Needed 80,000 times a year, this rear half closes the arcing chamber of a 200 A switch pole, 35 wide, and backs onto a spacer 30.5 behind the rotor axis. Counted from the middle of that axis, with x along it, it shares with the front half the rotor's journals of 22, screws at x = -12.4, y = ±20, and two contacts 3 thick with shoulders 25 wide ending at y = ±44 and tabs 20 wide; at x = 6 a pair of blades, 8 wide over both, sweeps a radius of 28.2, and an arc chute 18 wide stands at y = 18 to 35.5; the spacer offers slots 7.2 wide and 2.1 deep in its end walls, whose inner faces lie at y = ±44. Phase barriers fit between the ends of neighbouring poles, in grooves 5 wide and 2.5 deep that narrow to 3 wide at 17.5 behind the axis and end at 29; for the barriers' catches, the outer 1.2 of their depth is 10 wide from 12 to 17.5. Arc gas must leave at the ends, live parts of neighbouring poles need 12.5 creepage, and a cable may pull a tab with 351 N.

The depth is tight: a 2 mm roof ends at 28.5 inside, only 0.3 from the blade tips. A recess of 12 x 26, 0.5 deep, raises this to 0.8 and leaves 1.5 of roof just where the blades pass.

The shell is injection moulded in PA6-GF30 V0, which the volume repays and the arc demands. An opening of 7 x 7 in each end wall lets the gas out.

Lips 2.5 high follow the seam past the contacts' shoulders. Neighbouring contacts are 10 apart, less than the creepage asked for, and the path must climb over these lips.

Two spigots of 5.4 round the screw holes align the halves and shield the screws from the contacts. On the back, two tongues 7 wide fit the spacer's slots with 0.1 play a side, and ears behind its end walls stop the shell from shifting outward.

Half the cable pull falls on this shell, and the contact's shoulders press on the end wall with 351 / 2 / (2 x 2.45 x 1.5) = 24 MPa.

CAD program (CadQuery, mm):

```python
"""Vent shell."""

from math import radians, tan
import cadquery as cq

DRAFT = 0.5
SLOPE = tan(radians(DRAFT))
WALL, RIB = 2, 1.2
CORNER_R = 0.8
ROOT_R = 0.5
PLAY = 0.1
SNUG = 0.05
M3_CLOSE_HOLE = 3.2
PITCH = 35
HALF_D = 46
SHELL_H = 30.5
LIP_T = 1
LIP_H = 1.5
POLE_LIP_FROM, POLE_LIP_H, POLE_LIP_END_T = 26.5, 2.5, 0.85
TONGUE_W, TONGUE_H, TONGUE_BACK = 7, 2, 0.3
TONGUE_EAR = 2.5
TAB_RIB_X, TAB_RIB_W, TAB_RIB_OUT, TAB_RIB_H = 12.5, 1.6, 2.5, 10
ARC_VENT = (7, (4, 11))
BARRIER, BARRIER_NARROW, BARRIER_STEP, BARRIER_TOP = 2.5, 1.5, 17.5, 29  # groove of a phase barrier
BARRIER_CATCH = (5, 1.2, 5.5)  # wide, deep, high
SHELL_SCREW = (-12.4, 20)
SHELL_SCREW_SEAT = 3.5
SCREW_TUBE, SCREW_WELL, SCREW_SPIGOT = 8.5, 6.3, 5.4
TAB_W = 20
TAB_T = 3
TAB_END = 73
KNIFE_X = 6
KNIFE_Y = (20, 35)
BAR_W, BAR_Y, BAR_HEEL = 25, (27, HALF_D - WALL - SNUG), 3.5
BAR_BEND_R, BAR_RELIEF = 2.5, 2.5
BLADE_ROOM = (12, 26, 0.5)  # in the vent shell's roof, which the blades clear by 0.8 at any angle
JOURNAL = 22
JOURNAL_PLAY = 0.25
CHUTE_Y = (18, 35.5)
CHUTE_W = 18
CHUTE_PLAY = 0.3


def both(half):
    return (-half, half)


def about(middle, size):
    return (middle - size / 2, middle + size / 2)


def wider(span, margin):
    return (min(span) - margin, max(span) + margin)


def block(x, y, z, taper=0):
    """An extruded rectangle over three spans; a taper narrows it towards the end of the z span."""
    return (
        cq.Workplane("XY", origin=(sum(x) / 2, sum(y) / 2, z[0]))
        .rect(x[1] - x[0], y[1] - y[0])
        .extrude(z[1] - z[0], taper=taper)
    )


def screw_places():
    return [(SHELL_SCREW[0], y) for y in both(SHELL_SCREW[1])]


def without_tubes(section):
    """Leaves the screw tubes standing; the circles start outside the chamber, so that no arc is split."""
    places = [cq.Location((x, y, 0), (0, 0, 1), 180) for x, y in screw_places()]
    return section.reset().push(places).circle(SCREW_TUBE / 2, mode="s")


def pocket(section):
    """A drafted room with all its upright corners rounded."""
    section = section.reset().vertices().fillet(CORNER_R)
    return cq.Workplane("XY").placeSketch(section).extrude(SHELL_H - WALL, taper=DRAFT)


def area(x, y):
    return cq.Sketch().push([(sum(x) / 2, sum(y) / 2)]).rect(x[1] - x[0], y[1] - y[0])


def pole_chamber():
    """The room in a pole at the parting: ribs hold the chutes and seat the fixed contacts, and two tubes take the screws."""
    left, right = about(KNIFE_X, CHUTE_W + 2 * CHUTE_PLAY)
    near, far = wider(CHUTE_Y, CHUTE_PLAY)
    side, end = PITCH / 2 - WALL, HALF_D - WALL
    neck, shoulder = side - BARRIER + CHUTE_PLAY, end - BARRIER
    heel_left, heel_right = about((BAR_HEEL - BAR_W) / 2, WALL)

    # between the two chutes
    rib_x, rib_y = (SHELL_SCREW[0], PITCH / 2), (near - RIB, near + 2 * WALL)
    middle = (
        cq.Sketch()
        .rect(2 * side, 2 * SHELL_SCREW[1])
        .push([(sum(rib_x) / 2, y) for y in both(sum(rib_y) / 2)])
        .rect(rib_x[1] - rib_x[0], rib_y[1] - rib_y[0], mode="s")
    )
    chamber = pocket(without_tubes(middle))

    # one end: the chute with its two openings, the end wall, and the room around the contact's heel
    half = pocket(area((left, side), (near, far)))
    for section in (
        area((left + RIB, right - CHUTE_PLAY - RIB), (near - RIB - WALL, near + WALL)),
        area((left + RIB, KNIFE_X), (far - WALL, far + 2 * WALL)),
        area((SHELL_SCREW[0], side), (far + WALL, shoulder)),
        area(both(neck), (shoulder - WALL, end)),
        without_tubes(area((-side, heel_left), (SHELL_SCREW[1], shoulder))),
        without_tubes(area((heel_right, left - RIB), (near, shoulder - LIP_T))),
        area((WALL - side, heel_right + WALL), (BAR_Y[0] + WALL, shoulder - RIB)),
    ):
        half = half.union(pocket(section))

    chamber = chamber.union(half).union(half.mirror("XZ"))
    return chamber.faces(">Z").edges().fillet(ROOT_R)


def pole_lips():
    """They follow the seam past the contacts' shoulders into the end walls, for a creepage of 12.5 mm between phases."""
    side, end = PITCH / 2 - WALL, HALF_D - WALL
    x, y = side - BARRIER + CHUTE_PLAY, end - BARRIER
    z = (0, -POLE_LIP_H)
    return (
        block((side, side + LIP_T), (POLE_LIP_FROM, y + LIP_T), z, DRAFT)
        .union(block((x, side + LIP_T), (y, y + LIP_T), z, DRAFT))
        .union(block((x, x + POLE_LIP_END_T), (y, end + LIP_T), z, DRAFT))
        .mirror("XZ", union=True)
        .mirror("YZ", union=True)
    )


def barrier_groove(width, depth, z):
    """A rebate on each upright edge; two poles side by side form the groove for a phase barrier."""
    flare = (z[1] - z[0]) * SLOPE
    return (
        cq.Workplane("XY", origin=(0, 0, z[1]))
        .rarray(PITCH, 2 * HALF_D, 2, 2)
        .rect(2 * (width + flare), 2 * (depth + flare))
        .extrude(z[0] - z[1], taper=DRAFT)
    )


def bar_outline():
    """The flat part of a fixed contact. Both its shoulders lie between the shell's end wall and a rib, 22 apart, so that a spanner on the tab cannot turn it."""
    (heel, shoulder), half, bend, relief = BAR_Y, BAR_W / 2, KNIFE_X - TAB_T / 2 - BAR_BEND_R, KNIFE_Y[1] + BAR_RELIEF
    return [(-half, heel), (BAR_HEEL - half, heel), (BAR_HEEL - half + heel - KNIFE_Y[0], KNIFE_Y[0]), (bend, KNIFE_Y[0]), (bend, relief), (half, relief), (half, shoulder),
            (TAB_W / 2, shoulder), (TAB_W / 2, TAB_END), (-TAB_W / 2, TAB_END), (-TAB_W / 2, shoulder), (-half, shoulder)]


def shell_tongues(width):
    """Tongues with two ears, which key an inner shell to the spacer."""
    ear = HALF_D - WALL - PLAY
    z = (SHELL_H, SHELL_H + TONGUE_H)
    return (
        block(both(width / 2), (ear - RIB, HALF_D - TONGUE_BACK), z)
        .union(block(both(width / 2 + TONGUE_EAR), (ear - RIB, ear), z))
        .cut(block(both(width / 2 - RIB), (ear - RIB, HALF_D - TONGUE_BACK - RIB), z))
        .mirror("XZ", union=True)
    )


# half a housing, parted on z = 0
shell = block(both(PITCH / 2), both(HALF_D), (0, SHELL_H), DRAFT).cut(pole_chamber())

tab_rib = (
    block(both(TAB_RIB_W / 2), (HALF_D - WALL / 2, HALF_D + TAB_RIB_OUT), (0, TAB_RIB_H), DRAFT)
    .edges("|Y")
    .edges(">Z")
    .fillet(ROOT_R)
)
for x in both(TAB_RIB_X):
    rib = tab_rib.translate((x, 0, 0))
    shell = shell.union(rib).union(rib.mirror("XZ"))

contact_seat = (
    cq.Workplane("XY")
    .polyline(bar_outline())
    .close()
    .offset2D(SNUG, "intersection")
    .extrude(TAB_T / 2)
)
shell = shell.cut(contact_seat).cut(contact_seat.mirror("XZ"))

well_depth = SHELL_H - SHELL_SCREW_SEAT
screw_hole = (
    cq.Workplane("XZ")
    .polyline([
        (0, 0),
        (M3_CLOSE_HOLE / 2, 0),
        (M3_CLOSE_HOLE / 2 - SHELL_SCREW_SEAT * SLOPE, SHELL_SCREW_SEAT),
        (SCREW_WELL / 2 - well_depth * SLOPE, SHELL_SCREW_SEAT),
        (SCREW_WELL / 2, SHELL_H),
        (0, SHELL_H),
    ])
    .close()
    .revolve(360, (0, 0, 0), (0, 1, 0))
)
for x, y in screw_places():
    shell = shell.cut(screw_hole.translate((x, y, 0)))

journal = cq.Workplane("YZ").circle((JOURNAL + JOURNAL_PLAY) / 2).extrude(PITCH / 2, both=True)
shell = shell.cut(journal).union(pole_lips())

# spigots align the shells, and shield the screws from the contacts
spigots = (
    cq.Workplane("XY")
    .pushPoints(screw_places())
    .circle(SCREW_SPIGOT / 2)
    .circle(M3_CLOSE_HOLE / 2)
    .extrude(-LIP_H)
)
shell = shell.union(spigots)

catch_width, catch_depth, catch_height = BARRIER_CATCH
shell = (
    shell
    .cut(barrier_groove(BARRIER, BARRIER, (0, BARRIER_STEP)))
    .cut(barrier_groove(catch_width, catch_depth, (BARRIER_STEP - catch_height, BARRIER_STEP)))
    .cut(barrier_groove(BARRIER_NARROW, BARRIER, (BARRIER_STEP, BARRIER_TOP)))
)

arc_vent = block(both(ARC_VENT[0] / 2), (HALF_D - 2 * WALL, HALF_D), ARC_VENT[1])
shell = shell.cut(arc_vent).cut(arc_vent.mirror("XZ"))

blade_room = (
    cq.Workplane("XY", origin=(KNIFE_X, 0, SHELL_H - WALL))
    .placeSketch(cq.Sketch().rect(*BLADE_ROOM[:2]).vertices().fillet(WALL))
    .extrude(BLADE_ROOM[2], taper=45)
)
shell = shell.cut(blade_room).union(shell_tongues(TONGUE_W))

result = shell
```
